An upright plate forms the right side of a mobility robot's seat frame. The datum is the front edge of the sliding seat plate at mid-thickness, x rearward and z up in mm. That plate, 12.7 mm thick and 537 mm long, butts against the inner face. So do ten 19 mm square bars, centred at (-36, 30), (-20, 101), (-10, 132), (312, 132), (406, 233), (438, 380), (467, 398), (675, 106), (695, 38) and (695, 236). The lap belt anchors at (362, 131) with M8. Armrest halves rest on the top edge at z = 362 with 760 N. A hand-control pod reaches forward to x = -143; its slot, 24.6 mm high and 7.3 mm wide, is centred at z = 303 and starts at x = -137. The pod takes 250 N at its front end. M5 posts on the outer face hold the outer armrest half at (92, 221) and (322, 306), the pod at (50, 298) and (62, 331), and the side shell at (124, 52), (213, 253), (446, 41) and (502, 245); two on the inner face hold the inner armrest half at (132, 276) and (352, 321). Leads cross the plate. Five a year.

All the joints are in one plane, so a single laser-cut sheet of 6.35 mm 6061 replaces a welded side frame. Each bar takes one M6 screw through the plate, and six more join it to the seat plate.

The pod needs support well ahead of the armrest. I let the plate run forward as a tongue 24 mm high, which fills the pod's slot, so no separate bracket can work loose. With 250 N at the pod's front end, 157 mm from the root, the stress is 39,250 / 610 = 64 MPa against a yield of 276 MPa. Two M5 threads behind the root fix the pod.

The top edge is straight under the armrest, so 760 N goes directly into the plate. Six windows with rounded corners take out weight between the load paths, and the long one under the armrest passes the pod's leads. M5 threads hold the posts for armrest and shell.

The model, in build123d:

```python
"""Right seat side. Its tongue carries the control pod.

x runs rearward and y up; the brief's datum lies at (-262, 424.35), and z = 0 is the outer face.
"""

import math
from build123d import *

CLEAR = {3: 3.4, 4: 4.5, 5: 5.5, 6: 6.6, 8: 9, 10: 11}
QUARTER = 6.35
THREE_EIGHTHS = 9.53
HALF_INCH = 12.7
FRAME_TOP = 380
DECK_Z = FRAME_TOP + THREE_EIGHTHS
RAIL_Z = FRAME_TOP + 8
CARRIAGE_SIZE = (77, 44, 30)
SLIDER_Z = RAIL_Z + CARRIAGE_SIZE[2]
SLIDER_SCREWS = (-220, -110, 0, 100, 180, 255)
CHAIN_R = 75
CHAIN_X = (453, 413)
ARMREST_BED = 786.4  # both halves of an armrest bear on this edge of the seat side
SEAT_SIDE = [(-322, 414, 8), (-302, 560, 60), (-262, 640, 60), (-250, 705, 60), (-220, ARMREST_BED, 56), (135, ARMREST_BED, 10), (150, 835, 15), (230, 835, 40), (450, 690, 40), (450, 414, 8)]
SEAT_WINDOWS = [[(-255, 455), (-170, 455), (-170, 530), (-245, 530)], [(-110, 455), (150, 455), (150, 530), (-110, 530)], [(215, 455), (390, 455), (390, 640), (270, 640), (215, 560)], [(-200, 580), (90, 580), (90, 620), (-200, 620)], [(-15, 650), (105, 650), (120, 695), (-15, 695)], [(200, 700), (360, 700), (220, 790)]]
TONGUE_X, TONGUE_Z = -397, (715, 739)  # of the right seat side, inside the control pod
BAR = 19.05
HUMP_BAR = (205, 822)
BELT_ANCHOR = (100, 555)
RECLINE, LEG_SLOPE = 12, 12.5
CUSHIONS = {
    "seat": ((-105, 566), 0, (-167, 155), [(-198, 200, 60), (198, 212, 40)], 55, 26),
    "back": ((162, 787), 90 - RECLINE, (-130, 20), [(-152, 205, 32), (-20, 205, 120), (100, 160, 50)], 40, 26),
    "leg": ((-315, 422), 90 - LEG_SLOPE, (35, 108), [(-138, 160, 30), (138, 172, 25)], 28, 18),
}
SIDE_POSTS = [(-49, 677, 66), (240, 669, 68), (-138, 476, 73), (184, 465, 82)]  # x, z, length of the spacer
REAR_BAR_X, REAR_POSTS = 433, [(462, 56), (660, 67)]  # z, length of the spacer
ARMREST_SCREWS = [(-170, 645), (60, 730)]
POD_SCREWS = [(-212, 722), (-200, 755)]
LINER_SCREWS = [(-130, 700), (90, 745)]


def polar(r, angle, about=(0, 0)):
    return about[0] + r * math.cos(math.radians(angle)), about[1] + r * math.sin(math.radians(angle))


def top(z):
    return Plane.XY.offset(z)


def outline(corners, radius=0):
    """A face inside corners (x, y) or (x, y, radius)."""
    with BuildSketch(mode=Mode.PRIVATE) as sketch:
        Polygon(*[c[:2] for c in corners], align=None)
        for c in corners:
            if r := c[2] if len(c) > 2 else radius:
                fillet(sketch.vertices().sort_by_distance((*c[:2], 0))[0], r)
    face = sketch.face()
    return face if face.normal_at().Z > 0 else -face


def raised(face, z0, z1, mode=Mode.ADD):
    extrude(Pos(0, 0, z0) * face, z1 - z0, dir=(0, 0, 1), mode=mode)


def holes(face, spots, d, depth):
    with Locations(*[face.location * Pos(*spot) for spot in spots]):
        Hole(d / 2, depth)


def cushion_frame(kind):
    """z = 0 is the back of the cushion's board; x runs rearward along the seat and upward along the others."""
    (x, z), heading, *_ = CUSHIONS[kind]
    along, out = polar(1, heading), polar(1, heading + 90)
    return Plane((x, 0, z), x_dir=(along[0], 0, along[1]), z_dir=(out[0], 0, out[1])).location


def bar_frames():
    """Each cross bar, with y along it and z toward what it carries."""
    behind = [cushion_frame(kind) * Pos(x, 0, -BAR / 2) for kind in CUSHIONS for x in CUSHIONS[kind][2]]
    return behind + [Pos(REAR_BAR_X, 0, z) * Rot(0, 90, 0) for z, _ in REAR_POSTS]


def inner_bar_frames():
    """The bars that carry the energy chain and the hump."""
    return [Pos(CHAIN_X[1], 0, DECK_Z + 2 * CHAIN_R - BAR / 2), Pos(HUMP_BAR[0], 0, HUMP_BAR[1]) * Rot(0, 90, 0)]


def seat_side(corners, pod_screws=()):
    with BuildPart() as part:
        raised(outline(corners), 0, QUARTER)
        for window in SEAT_WINDOWS:
            raised(outline(window, 12), 0, QUARTER, Mode.SUBTRACT)
        bars = [(at.position.X, at.position.Z) for at in bar_frames() + inner_bar_frames()]
        holes(top(QUARTER), bars + [(x, SLIDER_Z + HALF_INCH / 2) for x in SLIDER_SCREWS], CLEAR[6], QUARTER)
        holes(top(QUARTER), [p[:2] for p in SIDE_POSTS] + ARMREST_SCREWS + LINER_SCREWS + list(pod_screws), 5, QUARTER)
        holes(top(QUARTER), [BELT_ANCHOR], CLEAR[8], QUARTER)
    return part.part


low, high = TONGUE_Z
tongue = [(-248, low, 10), (TONGUE_X, low, 3), (TONGUE_X, high, 3), (-238, high, 8)]

result = seat_side(SEAT_SIDE[:3] + tongue + SEAT_SIDE[4:], POD_SCREWS)
```
